This wheel guides a toothed belt that runs over two off-centre sprockets. By running off centre too, it gives back the belt that they take up.

- Belt: 8 mm pitch, 32 wide, round teeth of radius 2.5 and height 3.05, in two herringbone rows at 30°, half a pitch apart. The pitch line is 0.68 above the crests.
- Teeth: 36, like the sprockets, centred 9.5 mm off the bearing axis. To mesh in time with them, the row toward the frame is right-handed and the outer row left-handed, and a groove of the frame's row, carried on to mid-width, lies on the line of the offset.
- Bearings: two sealed 6005 (25 x 47 x 12) side by side on a fixed axle, the pair ending 4 mm inside each face of the wheel.
- Load: 3,100 N at mid-width, always from the belt's side while the wheel turns.
- Timing: a 6 mm rod passes through at radius 42, 30.5° clockwise from the offset seen from the frame side. A sight mark is needed 157.5° anticlockwise from the offset, on the outer face.

600 a year.

The outer rings turn under a load of fixed direction, so they would creep in a loose bore. I bore the seat to 46.99 for a light press. The belt's pull falls midway between the two bearings, so each takes about 1,550 N.

The seat runs in one cut from the outer face to a 4 mm lip with a 42 mm hole. The lip stops the pair, and a snap ring in a 48.2 mm groove closes the other end. One straight bore keeps both bearings in line.

C45 is turned and then bored 9.5 mm off centre. At the thin side 41.7 - 9.5 - 23.5 leaves 8.7 mm under the relief between the tooth rows. That relief, 3 wide, lets the ball cutter run out.

The grooves have radius 2.6, for 0.1 mm of play round the belt's teeth. The herringbone holds the belt sideways, so no flange is needed. The timing hole goes right through; the sight mark is a 3 mm dot, 1 deep.

CAD program (CadQuery, mm):

```python
"""Idler. The origin is on the bearing axis at mid-width, with z toward the frame.
Angles count from x; the offset points to 45 degrees (LEAD)."""

from math import cos, degrees, pi, radians, sin, tan
import cadquery as cq

LEAD_IN = 0.5
PITCH = 8
HALF_W = 16
HELIX = 30
BELT_TOOTH = 3.05
TOOTH_R = 2.5
PITCH_LINE = 0.68
TEETH, TOOTH_PLAY, CREST_R = 36, 0.1, 1
IDLER_OFFSET = 9.5
LEAD = 45
RELIEF_W, RELIEF_DEPTH = 3, 3.5  # the cutter runs out between the two rows of teeth
PITCH_R = TEETH * PITCH / (2 * pi)
TIP_R = PITCH_R - PITCH_LINE
GROOVE_AT, GROOVE_R = TIP_R - BELT_TOOTH + TOOTH_R, TOOTH_R + TOOTH_PLAY
TWIST = degrees(tan(radians(HELIX)) / PITCH_R)  # degrees a mm
TIMING_D, TIMING_R, DOT_D, DOT_R, DOT_L = 6, 42, 3, 28.5, 1
IDLER_MARKS = (14.5, 202.5)
SMALL = (25, 47, 12, 32)
CLIP_IDLER = (48.2, 1.5, -2.3)
CLIP_PLAY = 0.1
SNUG = 0.01
IDLER_SEAT = SMALL[1] - SNUG
IDLER_LIP_D = 42


def polar(r, angle):
    return (r * cos(radians(angle)), r * sin(radians(angle)))


def wheel(off_centre, marks):
    """Two rows of teeth, half a pitch apart: right-handed toward the frame, left-handed away from it."""
    row = HALF_W - RELIEF_W / 2
    section = (
        cq.Sketch()
        .circle(TIP_R)
        .parray(GROOVE_AT, 0, 360, TEETH)
        .circle(GROOVE_R, mode="s")
        .reset()
        .vertices()
        .fillet(CREST_R)
    )
    body = cq.Workplane("XY").circle(TIP_R - RELIEF_DEPTH).extrude(RELIEF_W / 2, both=True)
    for hand in (1, -1):
        teeth = (
            cq.Workplane("XY")
            .placeSketch(section)
            .twistExtrude(hand * row, hand * TWIST * row)
            .rotate((0, 0, 0), (0, 0, 1), LEAD + (hand < 0) * 180 / TEETH + TWIST * RELIEF_W / 2)
            .translate((0, 0, hand * RELIEF_W / 2))
        )
        body = body.union(teeth)
    body = body.translate((*polar(off_centre, LEAD), 0))

    timing = cq.Workplane("XY").moveTo(*polar(TIMING_R, marks[0])).circle(TIMING_D / 2).extrude(2 * HALF_W, both=True)
    dot = (
        cq.Workplane("XY", origin=(0, 0, -HALF_W))
        .moveTo(*polar(DOT_R, marks[1]))
        .circle(DOT_D / 2)
        .extrude(DOT_L)
    )
    return body.cut(timing).cut(dot)


# The bearing's seat with its chamfered mouth, the clip's groove and the lip
bore = (
    cq.Workplane("XZ")
    .polyline([
        (0, -HALF_W),
        (IDLER_SEAT / 2 + LEAD_IN, -HALF_W),
        (IDLER_SEAT / 2, -HALF_W + LEAD_IN),
        (IDLER_SEAT / 2, -SMALL[2] - CLIP_IDLER[1] - CLIP_PLAY),
        (CLIP_IDLER[0] / 2, -SMALL[2] - CLIP_IDLER[1] - CLIP_PLAY),
        (CLIP_IDLER[0] / 2, -SMALL[2]),
        (IDLER_SEAT / 2, -SMALL[2]),
        (IDLER_SEAT / 2, SMALL[2]),
        (IDLER_LIP_D / 2, SMALL[2]),
        (IDLER_LIP_D / 2, HALF_W),
        (0, HALF_W),
    ])
    .close()
    .revolve(360, (0, 0, 0), (0, 1, 0))
)

result = wheel(IDLER_OFFSET, IDLER_MARKS).cut(bore)
```
